Two 6003 ball bearings carry a gearhead's output shaft. Their outer rings rest on both sides of a fixed wall, 1.5 mm thick with a 31 mm hole. Their inner rings are pressed on a 17.008 mm journal, and something must stand between them to set how far they go.

We want 150 N of preload, back to back. For an average pair, each inner ring then stands 0.05 mm nearer the other than the wall's faces would put it, but this varies from pair to pair. The inner rings' faces are about 22.8 mm across. The part also takes whatever press force is left over when the second bearing goes home. It turns with the shaft at up to 75 rpm. Quantity: 1,000 a year.

The length is what matters: 1.5 less twice 0.05 gives 1.4 mm. Bearings vary by amounts that matter against 0.1 mm, so I make 1.4 the nominal size and grind both faces to suit each gauged pair.

The rest is a plain ring, bored and parted off. The 17.1 mm bore slides over the journal with 0.09 mm of play, so it needs no fit of its own. At 22 mm outside, the ring stays within the inner rings' faces and far from the 31 mm hole, so it touches nothing that stands still.

Its face has π/4 × (22² - 17.1²) = 150 mm², and bears only what the press adds once the rings are home, since the preload itself pushes them apart. Even 5 kN would be 33 MPa. C45 takes that without hardening, and grinds cleanly.

CAD program (FreeCAD, mm):

```python
"""Bearing spacer. Shorter than the flange's wall between the outer rings, and ground to suit each pair: pressed home on it, the bearings have 150 N of preload."""

import FreeCAD as App
import Part
from FreeCAD import Vector

BEARING_WALL_L = 1.5
BEARING_SET = 0.05                                  # of each inner ring toward that wall: the pair is preloaded back to back
BEARING_SPACER = (17.1, 22, BEARING_WALL_L - 2 * BEARING_SET)  # between the inner rings


def band(d0, d1, z0, z1):
    """A plain ring or a groove."""
    outer = Part.makeCylinder(d1 / 2, z1 - z0, Vector(0, 0, z0))
    inner = Part.makeCylinder(d0 / 2, z1 - z0, Vector(0, 0, z0))
    return outer.cut(inner)


spacer = band(*BEARING_SPACER[:2], 0, BEARING_SPACER[2])

result = spacer
Part.show(result)
```
